- Joins the far end of a lamp's arm to the hinge of its shade; a wire loom runs through.
- The arm is a steel tube, Ø16 × 1.5 mm, straight for its last 25 mm.
- The hinge ends in a Ø16 barrel with a socket, Ø10 × 11.5 mm. The barrel's mouth stands 5 mm beyond the tube's end.
- An M4 cone-point screw enters the barrel from the lamp's back, 6 mm from its mouth. It must set the hinge square to the arm's curve.
- Worst bending at the barrel's mouth: 2.5 N·m, from the shade's weight and a 5 N pull on its edge.
- The loom is Ø4.4. It runs in a nylon liner, Ø6.9 × 25 mm, with a Ø8.8 flange at the hinge end.
- The loom is drawn up the tube and must not catch on the way in.
- Yearly need: 3,000.

The part has a plug for the tube, a collar between tube and barrel, and a nose for the hinge. I turn it from S355 bar, which can be brazed into the arm.

The plug is Ø12.8 × 10 mm, with 0.1 mm all round for the braze. The collar is Ø16 × 5 mm, flush with tube and barrel. The nose is Ø9.95 × 11 mm and slides in without turning the loom. Its weakest section, round the 7 mm bore, has 73 mm³: 2.5 N·m gives 34 MPa.

A conical seat for the set screw is drilled in the nose after brazing, with the arm's bow held flat, so the hinge comes out square to the curve. A Ø3.6 seat would suit only a blunt screw: a point with a Ø1 flat would stop 1.3 mm down, inside the nose's 1.48 mm wall, but a sharp one would go 1.8 mm down, stand 0.3 mm into the bore and press on the liner. So the seat is Ø2.8, where even a sharp point stops within 1.4 mm, inside the wall. The tube end of the bore opens into a funnel that leads the loom in. The liner stops 1 mm short of that end, inside the funnel.

The model, in CadQuery:

```python
"""Head insert."""

import cadquery as cq

ARM_D = 16
WALL = 1.5
BRAZE_GAP = 0.2
CORD_BORE = 7
HEAD_NOSE_D = 10
NOSE_PLAY = 0.05
NOSE_ROOT = 0.4
CHAMFER = 0.6
LOCK_AT, LOCK_PILOT = 6, 1.5  # the screw's seat faces the lamp's back, this far from the shoulder; its pilot hole
BARREL_LOCK = dict(d=4, pitch=0.7, length=5, seat=2.8)  # ISO 4027 M4x5; the seat keeps even a sharp point inside the nose's wall
FUNNEL_RIM = 1
HEAD_INSERT = dict(nose_d=HEAD_NOSE_D - NOSE_PLAY, nose_l=11, collar_d=ARM_D, collar_l=5,
                   plug_d=ARM_D - 2 * WALL - BRAZE_GAP, plug_l=10)


def fitting(nose_d, nose_l, collar_d, collar_l, plug_d, plug_l):
    """A bored fitting: nose above z = 0, collar and brazing plug below."""
    return (
        cq.Workplane("XY", origin=(0, 0, -collar_l - plug_l))
        .circle(plug_d / 2).extrude(plug_l)
        .faces("<Z").edges().chamfer(CHAMFER)
        .faces(">Z").workplane().circle(collar_d / 2).extrude(collar_l)
        .faces(">Z").workplane().circle(nose_d / 2).extrude(nose_l)
        .edges(cq.selectors.RadiusNthSelector(0)).edges("<Z").fillet(NOSE_ROOT)
        .faces("<Z").workplane().cskHole(CORD_BORE, plug_d - 2 * FUNNEL_RIM, 90)
        .faces(">Z").edges().chamfer(CHAMFER)
    )


def lock_seat(sizes):
    """The plane on the back of a fitting's nose where its set screw enters."""
    return cq.Plane((0, sizes["nose_d"] / 2, LOCK_AT), (0, 0, 1), (0, 1, 0))


sizes = HEAD_INSERT
lock = BARREL_LOCK

result = (
    fitting(**sizes)
    .copyWorkplane(cq.Workplane(lock_seat(sizes)))
    .cskHole(LOCK_PILOT, lock["seat"], 90, depth=sizes["nose_d"] / 4)
)
```
